Each pole of a four-pole isolator is closed by one moving link across two fixed contacts; that makes 200,000 links a year. It carries 63 A all day, at no more than 3.5 A/mm², and 800 A for one second. Datum: pole centre, y along the current. Silver-nickel tips, 6 mm across, are brazed on at y ±10, by resistance and not in a furnace, so that the link's middle stays hard. A plastic carrier pushes on the middle over 5 × 4 mm. Its two legs, 4 mm thick and 9.2 mm apart, catch 2.1 mm below the pushing face and must hold the link lengthways. A spring 8 mm across presses from beneath with 11 to 16 N. Guide ribs stand 12.6 mm apart. From y ±10.2 outward, the legs of steel arc shields stand 13.7 mm apart, and their backs are at ±16.7. If the tips weld and the handle is forced, the carrier pushes with 500 N. The link may bend then, but not fold.

Current sets the section. Copper 9 × 2 mm is 18 mm², so 63 A gives 3.5 A/mm²; 800 A gives 44 A/mm², which warms it about 10 K in a second. The link is blanked from 2 mm strip and silver plated, and the thickness suits the carrier's 2.1 mm catch.

The 9 mm width is the waist, where the carrier's legs lie. On both sides of it the strip is 11 mm wide. The notches are 4.2 mm long for 4 mm legs, so their shoulders hold the link lengthways, and 0.8 mm remains to each guide rib.

The ends taper to 6 mm at y ±14. That keeps the copper at least 2.5 mm from the shields' legs; at full width it would be 1.35 mm.

In a forced weld, 250 N at each tip bends the middle with about 250 × 9 = 2,250 N·mm. Hard copper of about 300 MPa folds at 300 × 9 × 2² / 4 = 2,700, so the link takes a set but should not fold; to be tested.

CAD program (OpenSCAD, mm):

```openscad
// Bridge.

$fn = 96;

PLAY = 0.2;
STRIP_W = 11;
STRIP_T = 2;
STRIP_R = 0.4;
WAIST_W = 9;
TIP_Y = 10;
TIP_D = 6;
TIP_RIM = 4;
CARRIER_T = 4;

function reversed(points) = [for (i = [len(points) - 1 : -1 : 0]) points[i]];

// An outline from its right half, listed upward.
function symmetric(half) =
    concat(half, [for (p = reversed(half)) if (p[0] != 0) [-p[0], p[1]]]);

// The carrier's legs lie in its waist.
function bridge_outline() =
    let (
        notch = (CARRIER_T + PLAY) / 2,
        end = [
            [WAIST_W / 2, notch],
            [STRIP_W / 2, notch],
            [STRIP_W / 2, TIP_Y - TIP_RIM],
            [TIP_D / 2, TIP_Y + TIP_RIM]
        ]
    )
    symmetric(concat([for (p = reversed(end)) [p[0], -p[1]]], end));

// Rounds the outer and the inner corners.
module rounded(r) {
    offset(r = -r) offset(r = 2 * r) offset(delta = -r) children();
}

linear_extrude(height = STRIP_T)
    rounded(STRIP_R)
        polygon(bridge_outline());
```
